Please design a disposable 96-well laboratory plate: square wells with round bottoms, 1.0 mL each with 2.5 mm free above. Heights are from the bench, plan positions from the footprint's centre.

- Nests and carriers: footprint 127.76 x 85.48 mm, corners R3.18, flange 2.41 high and at least 1.27 wide.
- Pipettes: 12 x 8 wells at 9 mm pitch, centred.
- Film or heat-sealed foil closes every well separately.
- Support mat: 108 x 72, centred, top at 3.0 mm.
- Plates stack within 0.5 mm each way, clear of the seal below.

Filled, it spins at 2,000 g on its flange and at 4,000 g on the mat. Robots squeeze the long sides with 26 N. It sees -80 °C, a 121 °C autoclave, ethanol and bleach. Keep it under 27 mm and 60 g. We need 500,000 a year; tools have no side slides, nobody trims. Orientation must be felt, flange unaltered.

The autoclave rules out polystyrene, and 60 g rules out polycarbonate, so this is medical polypropylene, injection moulded in one piece. Shared dividers, 0.8 mm at the top, leave 8.2 mm mouths; 21 mm of depth then holds 1.22 mL.

The sealing grid stands 0.9 mm above the deck. A 1.5 mm recess inside the foot takes the next deck, with 0.28 mm of play each way. Flat pads under the cups at 2.6 mm therefore clear the seal below by 0.2 mm, yet meet the mat before the foot reaches the floor.

Without the mat, the load crosses from block to skirt. A bare 1.1 mm deck would yield, so twenty ribs carry it. On the long sides they end in 50-degree gussets that stop the foot from rolling.

The corner chamfer ends on a ledge at 11.5 mm, above the flange. Walls are drafted for a straight pull, and valve gates in the foot leave nothing to trim.

The model, in build123d:

```python
"""Plate."""

from math import cos, radians, sqrt, tan
from build123d import *

LENGTH, WIDTH, CORNER_R = 127.76, 85.48, 3.18
FLANGE_H = 2.41
RECESS_L, RECESS_W, RECESS_R, RECESS_H = 123.9, 82.0, 1.8, 1.5
SKIRT_L, SKIRT_W, SKIRT_R = 124.1, 82.2, 2.0  # at the bench
WALL, DRAFT = 1.1, 1.0
DECK_Z = 23.5
CEILING_Z = DECK_Z - WALL
EDGE_R, ROOT_R = 0.4, 0.3
KEY, LEDGE_Z = 5.6, 11.5  # chamfer at the H1 corner, and the ledge where it ends
COLUMNS, ROWS, PITCH = 12, 8, 9.0
SPAN_L, SPAN_W = (COLUMNS - 1) * PITCH, (ROWS - 1) * PITCH
HEIGHT = 24.4
MOUTH, MOUTH_R = 8.2, 0.4
FINE_DRAFT = 0.5  # wells and ribs
RIM_L, RIM_W, RIM_R = 109.4, 74.3, 0.5  # raised sealing face
CUP_R, CUP_Z, CUP_NECK, FLARE = 4.7, 6.8, 0.6, 40.0  # outside
BOWL_R, BOWL_Z, BOWL_NECK, NECK_DRAFT = 3.9, 7.3, 0.4, 2.0  # inside
PAD_Z = 2.6  # flat under each cup: stands on a support, and clears the sealing face below by 0.2
BRIDGE_R = 2.1  # fills the crease between two cups to a flat land
BLOCK_Z = 10.5  # the cups have merged into one block here
RIB, RIB_Z, RIB_PITCH = 1.1, 10.2, 2 * PITCH
END_LEG = 2.4
ARCH_R = 2.0  # between an end rib's web and its leg
GUSSET = 50  # a gusset at this slope ties each side leg to the cups and keeps the foot from rolling over
LEG_FOOT, RIB_ROOT_R = 0.7, 0.25  # the feet are level with the ceiling of the recess
GATE_D, GATE_SUNK = 1.2, 0.05
GATE_X, GATE_Y = COLUMNS * PITCH / 4, (WIDTH + RECESS_W) / 4


def level(builder, z):
    """The level face at height z."""
    return min(builder.faces().filter_by(Plane.XY), key=lambda face: abs(face.center().Z - z))


def gate_places():
    return GridLocations(2 * GATE_X, 2 * GATE_Y, 2, 2)


def hanging(length, width, top, taper, radius=0):
    """A drafted prism that is length x width at the top and narrows down to the bench."""
    with BuildPart() as prism:
        with BuildSketch():
            Rectangle(length, width)
        extrude(amount=top, taper=taper)
        if radius:
            fillet(prism.edges().group_by(Axis.Z)[1], radius)
    return Location((0, 0, top), (180, 0, 0)) * prism.part


def housing(inset):
    """Skirt and deck as a solid, with the keyed corner; inset by a wall, the room under them."""
    length, width, radius = SKIRT_L - 2 * inset, SKIRT_W - 2 * inset, SKIRT_R - inset
    with BuildPart() as body:
        with BuildSketch():
            RectangleRounded(length, width, radius)
        extrude(amount=LEDGE_Z - inset, taper=DRAFT)
        fillet(level(body, LEDGE_Z - inset).edges(), EDGE_R)
        with BuildSketch() as keyed:
            Rectangle(length, width)
            front_left = keyed.vertices().group_by(Axis.X)[0].sort_by(Axis.Y)[0]
            chamfer(front_left, KEY - inset * (2 - sqrt(2)))
            fillet(keyed.vertices(), radius)
        extrude(amount=DECK_Z - inset, taper=DRAFT)
        fillet(level(body, DECK_Z - inset).edges(), EDGE_R)
    return body.part


def u_bottom(radius, centre, neck_h, top):
    """The round end of a well, flaring up to top."""
    with BuildPart() as cup:
        with BuildSketch(Plane.XZ):
            with BuildLine():
                ball = CenterArc((0, centre), radius, -90, 90 - NECK_DRAFT)
                neck = PolarLine(ball @ 1, neck_h, 90 - NECK_DRAFT)
                flare = PolarLine(neck @ 1, (top - (neck @ 1).Y) / cos(radians(FLARE)), 90 - FLARE)
                Polyline(flare @ 1, (0, top), ball @ 0)
            make_face()
        revolve(axis=Axis.Z)
    return cup.part


def well():
    """The room in one well: 1.22 mL to the brim; the working fill of 1 mL leaves 3.3 of headroom."""
    with BuildPart() as room:
        add(hanging(MOUTH, MOUTH, HEIGHT, FINE_DRAFT, MOUTH_R))
        add(u_bottom(BOWL_R, BOWL_Z, BOWL_NECK, HEIGHT), mode=Mode.INTERSECT)
    return room.part


def bridge(length):
    """A U-shaped bar along X through a line of cups."""
    with BuildPart() as bar:
        with BuildSketch(Plane.YZ):
            with BuildLine():
                arc = CenterArc((0, CUP_Z), BRIDGE_R, NECK_DRAFT - 180, 180 - 2 * NECK_DRAFT)
                left = PolarLine(arc @ 0, BLOCK_Z - CUP_Z, 90 + NECK_DRAFT)
                right = PolarLine(arc @ 1, BLOCK_Z - CUP_Z, 90 - NECK_DRAFT)
                Line(left @ 1, right @ 1)
            make_face()
        extrude(amount=length / 2, both=True)
    return bar.part


def side_ribs():
    """The ribs of the long sides, as walls right across the plate."""
    with BuildPart() as ribs:
        with GridLocations(RIB_PITCH, 0, COLUMNS // 2, 1):
            add(hanging(RIB, WIDTH, CEILING_Z, FINE_DRAFT))
    return ribs.part


def gussets(span):
    """The side ribs, cut to slope from feet that are span apart up into the creases between the outer cups."""
    rise = BLOCK_Z - RECESS_H
    inner = span / 2 - rise / tan(radians(GUSSET))
    with BuildPart() as webs:
        add(side_ribs())
        with BuildSketch(Plane.YZ):
            Polygon((-span / 2, RECESS_H), (span / 2, RECESS_H), (inner, BLOCK_Z), (-inner, BLOCK_Z), align=None)
        extrude(amount=LENGTH / 2, both=True, mode=Mode.SUBTRACT)
    return webs.part


def bays():
    """The rooms between skirt, well block and ribs, rounded at the roots of block and ribs."""
    margin = MOUTH + 2 * WALL
    with BuildPart() as walls:
        add(hanging(SPAN_L + margin, SPAN_W + margin, CEILING_Z, DRAFT, MOUTH_R + WALL / 2))
        add(side_ribs())
        with GridLocations(0, RIB_PITCH, 1, ROWS // 2):
            add(hanging(LENGTH, RIB, CEILING_Z, FINE_DRAFT))
    with BuildPart() as rooms:
        add(housing(WALL))
        add(walls.part, mode=Mode.SUBTRACT)
        upper = rooms.edges().filter_by_position(Axis.Z, RECESS_H, HEIGHT)
        fillet([edge for edge in upper if walls.part.is_inside(edge @ 0.5, 0.001)], RIB_ROOT_R)
    return rooms.part


def underside():
    """The room under block and ribs: an arch between the legs, less what hangs into it."""
    length, span = SKIRT_L - 2 * WALL, SKIRT_W - 2 * WALL - 2 * LEG_FOOT
    with BuildPart() as cup:
        add(u_bottom(CUP_R, CUP_Z, CUP_NECK, BLOCK_Z))
        split(bisect_by=Plane.XY.offset(PAD_Z))
    with BuildPart() as room:
        with BuildSketch(Plane.XY.offset(RECESS_H)):
            Rectangle(length - 2 * LEG_FOOT, span)
        with BuildSketch(Plane.XY.offset(RIB_Z)):
            Rectangle(length - 2 * END_LEG, span)
        loft(ruled=True)
        fillet(level(room, RIB_Z).edges().filter_by(Axis.Y), ARCH_R)
        add(gussets(span), mode=Mode.SUBTRACT)
        with GridLocations(PITCH, PITCH, COLUMNS, ROWS):
            add(cup.part, mode=Mode.SUBTRACT)
        with GridLocations(0, PITCH, 1, ROWS):
            add(bridge(SPAN_L), mode=Mode.SUBTRACT)
        with GridLocations(PITCH, 0, COLUMNS, 1):
            add(bridge(SPAN_W), rotation=(0, 0, 90), mode=Mode.SUBTRACT)
    return room.part


with BuildPart() as plate:
    # Flange, skirt, deck and sealing rim; the rim's root is sharp, which lessens the sink at the sealing face
    with BuildSketch():
        RectangleRounded(LENGTH, WIDTH, CORNER_R)
    extrude(amount=FLANGE_H, taper=DRAFT)
    fillet(level(plate, FLANGE_H).edges(), EDGE_R)
    add(housing(0))
    fillet(level(plate, FLANGE_H).inner_wires()[0].edges(), ROOT_R)
    with BuildSketch(Plane.XY.offset(DECK_Z)):
        RectangleRounded(RIM_L, RIM_W, RIM_R)
    extrude(amount=HEIGHT - DECK_Z, taper=DRAFT)
    # Stacking recess
    with BuildSketch():
        RectangleRounded(RECESS_L, RECESS_W, RECESS_R)
    extrude(amount=RECESS_H, taper=DRAFT, mode=Mode.SUBTRACT)
    fillet(level(plate, RECESS_H).edges(), ROOT_R)
    # Gate marks
    with BuildSketch():
        with gate_places():
            Circle(GATE_D / 2)
    extrude(amount=GATE_SUNK, mode=Mode.SUBTRACT)
    # Cored out from below
    add(bays(), mode=Mode.SUBTRACT)
    add(underside(), mode=Mode.SUBTRACT)
    # Wells
    with GridLocations(PITCH, PITCH, COLUMNS, ROWS):
        add(well(), mode=Mode.SUBTRACT)

result = plate.part
```
